Closing the rear of a servo motor, this bracket holds the rotor's 608 bearing, a brake and the encoder's board. From the frame's rear face and the motor's axis: the frame has a 62 mm seat; the bearing, 22 mm across, lies from 0.5 to 7.5 mm behind the face, with a wave washer 1.2 mm high behind it; the brake's 56 mm flange bears on the front with three M3 on a 48 mm circle; four M4 screws pass at 19 mm sideways and 30 mm up or down. The encoder disc turns from 13 mm on, its board stands on three M3 standoffs on a 58 mm circle, and its 12-way JST GH plug must pass 36.5 mm out to one side. A cover, 86 mm outside and 82 mm inside, shuts over it; the brake gives 2 N m. Quantity: 80 a year.

Everything here hangs on one axis, so I turn the piece from 6061, with bearing seat and spigot in one chucking. The holes follow on the mill.

It is 12 mm thick, which stops 1 mm short of the disc. A 61.96 mm spigot centres it in the frame, hollowed to 57 mm so that it surrounds the brake's flange. The bearing seat is 8.7 mm deep, for bearing and washer, and a 14 mm hole passes the shaft.

The M4 heads are sunk 9 mm, which keeps the long screws shorter and leaves 3 mm under the heads. The brake's three screws take only 2/(3 × 0.024) = 28 N each.

An 86 mm rim, 2 mm thick, stops the cover, and a shoulder of 81.9 mm centres it; two radial M3 threads hold it. The plug goes through a slot of 20 x 5 mm.

CAD program (CadQuery, mm):

```python
"""Motor rear bracket."""

import math
import cadquery as cq

X_REAR = 269
FIT = 0.04  # comes off a spigot
EDGE = 0.5  # lead-in chamfer
PITCH = {2.5: 0.45, 3: 0.5, 4: 0.7, 5: 0.8, 6: 1, 12: 1.5}  # M12 is a fine thread
TAP_DRILL = {2.5: 2.05, 3: 2.5, 4: 3.3, 5: 4.2, 6: 5, 12: 10.5}
CLEARANCE = {2.5: 2.9, 3: 3.4, 4: 4.5, 5: 5.5, 6: 6.6}
DRILL_POINT = 118
BEARINGS = {"6004": (20, 42, 12), "6003": (17, 35, 10), "6001": (12, 28, 8), "608": (8, 22, 7)}
FRAME_SEAT = 62
TIE = (19, 30)
X_MOTOR_BEARINGS = (182, 269.5)
BRAKE_D = 56
BRAKE_CIRCLE = 48
COVER_D, COVER_WALL, REAR_RIM, REAR_LONG, X_COVER_SCREWS, COVER_SCREWS = 86, 2, 2, 12, 276, (40, 220)
TIE_HEAD, CABLE_SLOT, CABLE_SLOT_R = 3, (20, 5), 36.5  # the slot passes the feedback cable's 12-way JST GH plug
BOARD_CIRCLE = 58
MINUS_Z = (0, 0, -1)


def polar(r, degrees):
    return r * math.cos(math.radians(degrees)), r * math.sin(math.radians(degrees))


def circle_of(d, count, first=0):
    return [polar(d / 2, first + 360 * k / count) for k in range(count)]


def corners(x, y):
    return [(x, y), (-x, y), (-x, -y), (x, -y)]


def chamfered(profile):
    """A turned profile, rows of (diameter, z) or (diameter, z, chamfer), as (radius, z) points."""
    rows, points = [cq.Vector(row[0] / 2, row[1]) for row in profile], []
    for k, row in enumerate(profile):
        ways = [(rows[(k + step) % len(rows)] - rows[k]).normalized() * row[2] for step in (-1, 1)] if len(row) > 2 else [cq.Vector()]
        points += [((rows[k] + way).x, (rows[k] + way).y) for way in ways]
    return points


def turned(profile):
    return cq.Workplane("XZ").polyline(chamfered(profile)).close().revolve(360, (0, 0), (0, 1))


def tapped(at, along, size, depth):
    """The cutter for a blind tapped hole; depth is that of the thread."""
    d = TAP_DRILL[size]
    drilled = depth + round(3 * PITCH[size], 1)
    point = d / 2 / math.tan(math.radians(DRILL_POINT / 2))
    cutter = turned([(0, 0), (size, 0), (size, depth), (d, depth), (d, drilled), (0, drilled + point)])
    return cutter.val().moved(cq.Location(cq.Plane(origin=at, normal=along)))


COVER_BORE = COVER_D - 2 * COVER_WALL
REAR_WAVE = 1.2
REAR_SEAT = X_MOTOR_BEARINGS[1] + BEARINGS["608"][2] + REAR_WAVE - X_REAR
REAR_OUTSIDE = [(FRAME_SEAT - FIT, -2.5, 0.3), (FRAME_SEAT - FIT, 0), (COVER_D, 0, EDGE), (COVER_D, REAR_RIM), (COVER_BORE - 0.1, REAR_RIM), (COVER_BORE - 0.1, REAR_LONG, EDGE)]
REAR_INSIDE = [(14, REAR_LONG), (14, REAR_SEAT), (BEARINGS["608"][1], REAR_SEAT), (BEARINGS["608"][1], 0, EDGE), (BRAKE_D + 1, 0), (BRAKE_D + 1, -2.5)]
BRAKE_SCREWS, BOARD_SCREWS = circle_of(BRAKE_CIRCLE, 3, 30), circle_of(BOARD_CIRCLE, 3, 90)
REAR_TAPPED = [tapped((x, y, REAR_LONG), MINUS_Z, 3, 7) for x, y in BOARD_SCREWS]
REAR_COVER_HOLES = [tapped((*polar(COVER_BORE / 2, a), X_COVER_SCREWS - X_REAR), (*polar(-1, a), 0), 3, 6) for a in COVER_SCREWS]

rear_face = cq.Workplane("XY", origin=(0, 0, REAR_LONG))

bracket = (
    turned(REAR_OUTSIDE + REAR_INSIDE)
    .copyWorkplane(rear_face)
    .center(CABLE_SLOT_R, 0)
    .slot2D(*CABLE_SLOT, 90)
    .cutBlind(-REAR_LONG)
    .copyWorkplane(rear_face)
    .pushPoints(corners(*TIE))
    .cboreHole(CLEARANCE[4], 7.5, REAR_LONG - TIE_HEAD)
    .copyWorkplane(rear_face)
    .pushPoints(BRAKE_SCREWS)
    .hole(CLEARANCE[3])
)
for cutter in REAR_TAPPED + REAR_COVER_HOLES:
    bracket = bracket.cut(cutter)

result = bracket
```
